This is the outer half of a front wheel on a tracked pool robot. Together with the inner half it forms the groove in which the track's rib runs, and it carries the outer part of the track.

Measure outward from the outer face of the inner half's web. Three seats with 3.9 mm holes stand 5 mm out, on a radius of 30 mm, evenly spaced; screws can enter them from the inner side. The track's inside lies on a radius of 45.5 mm. Its rib, 10 mm wide, starts 0.5 mm out, and its edge is 27 mm out. A retaining disc, 18.5 mm across, sits on the axle from 12.8 to 15.8 mm out. It must go in and out with the wheel assembled.

The track pulls with 35 N in each run, and a quarter of 150 N rests on the wheel. Wet, gritty. 40,000 a year, two per robot.

The rib needs a groove with some play, so the disc's skirt starts 11 mm out and leaves 0.5 mm on each side of it. From there the skirt carries the track on the 45.5 mm radius, nearly to its edge.

The loads are light: the wheel sees at most 70 + 38 = 108 N, shared with the inner half. PP is enough, and it is cheap and indifferent to chlorine. I keep skirt and face at about 2 mm, so that the moulding cools evenly.

Three bosses reach back from the face to the seats and take 3.5 mm thread-forming screws from the inner side, so the outside stays free of screws. In the middle a funnel leads to a 19.4 mm hole, which passes the 18.5 mm retaining disc and guides the driver to its screw. Six small notches are cut round the funnel's foot. Everything draws along the axle, so the mould needs no slides.

The part in OpenSCAD (millimetres):

```openscad
// Front disc. Its z runs outward along the axle; the outer face of the inner half's web lies at z = 118.

$fn = 192;

PILOT = 2.8;
BOSS = 7.5;
FRONT_Z = 52;
BAND = 3.3;
LUG_H = 3.2;
FRONT_R = FRONT_Z - BAND - LUG_H;
DISC_IN = 129;
HUB_OUT = 130.5;
DISC_OUT = 144;
// sunk screws hold the wheel's disc
CUP_R = 30;
CUP_FLOOR = 121;
CUPS = 3;
// a wheel and its disc are fed from the room between them, where the stubs stand free
SPRUE_R = 19;
SPRUE_D = 3.6;
DISC_HOLE = 19.4;
DISC_NOTCHES = 6;

eps = 0.01;

r = FRONT_R;
dish = 24.5;
top = DISC_OUT;
funnel = 14.5;
hole = DISC_HOLE / 2;
sleeve = HUB_OUT + 0.7;

// Centre of the circle through three points.
function centre(a, b, c) =
    let (p = b - a, q = c - a, d = 2 * (p.x * q.y - p.y * q.x))
    a + [q.y * (p * p) - p.y * (q * q), p.x * (q * q) - q.x * (p * p)] / d;

// Points of a shallow, upward-bulging arc from a through b to c, ends included.
function arc(a, b, c, steps = 24) =
    let (
        m = centre(a, b, c),
        radius = norm(a - m),
        from = atan2(a.y - m.y, a.x - m.x),
        to = atan2(c.y - m.y, c.x - m.x)
    )
    [for (i = [0:steps]) let (t = from + (to - from) * i / steps) m + radius * [cos(t), sin(t)]];

// A round boss or core pin, d across where it starts, that narrows by its draft.
module post(length, d, draft = 0.6) {
    cylinder(h = length, r1 = d / 2, r2 = d / 2 - length * tan(draft));
}

// A wedge with flat sides between two rectangles (z, x0, x1, y0, y1), the lower one first.
module tapered(low, high) {
    polyhedron(
        points = [for (l = [low, high])
            each [[l[1], l[3], l[0]], [l[2], l[3], l[0]], [l[2], l[4], l[0]], [l[1], l[4], l[0]]]],
        faces = [[0, 1, 2, 3], [4, 5, 1, 0], [7, 6, 5, 4], [5, 6, 2, 1], [6, 7, 3, 2], [7, 4, 0, 3]]
    );
}

module profile() {
    polygon(concat(
        [[hole, sleeve], [hole + 0.2, top - 9], [funnel, top - 3.4], [dish - 4, top - 3]],
        arc([dish, top - 0.3], [(dish + r - 4) / 2, top - 0.7], [r - 4, top - 2.2]),
        [[r - 3, top - 0.2], [r - 1.2, top - 0.2], [r - 0.25, top - 1.4], [r, DISC_IN],
         [r - 2, DISC_IN], [r - 2.3, top - 4.2]],
        arc([r - 4, top - 4.4], [(dish + r - 4) / 2, top - 2.9], [dish + 0.7, top - 2.5]),
        [[dish - 3.3, top - 5.2], [funnel + 1.2, top - 5.6], [hole + 2.2, top - 9.8], [hole + 2, sleeve]]
    ));
}

module notch() {
    tapered([top - 9.4, hole - 1, hole + 1.2, -0.9, 0.9], [top - 6.5, hole - 1, hole + 1.4, -1, 1]);
}

module at_cups() {
    for (k = [0:CUPS - 1])
        rotate([0, 0, 360 * k / CUPS])
            translate([CUP_R, 0, CUP_FLOOR + 2])
                children();
}

difference() {
    union() {
        rotate_extrude() profile();
        at_cups() post(top - CUP_FLOOR - 4.3, BOSS - 0.8, -0.7);
        translate([SPRUE_R, 0, top - 4.5])
            rotate([180, 0, 0])
                post(top - CUP_FLOOR - 6.5, SPRUE_D, 1);
    }
    for (k = [0:DISC_NOTCHES - 1])
        rotate([0, 0, 360 * k / DISC_NOTCHES])
            notch();
    at_cups()
        translate([0, 0, -eps])
            post(top - CUP_FLOOR - 6 + eps, PILOT);
}
```
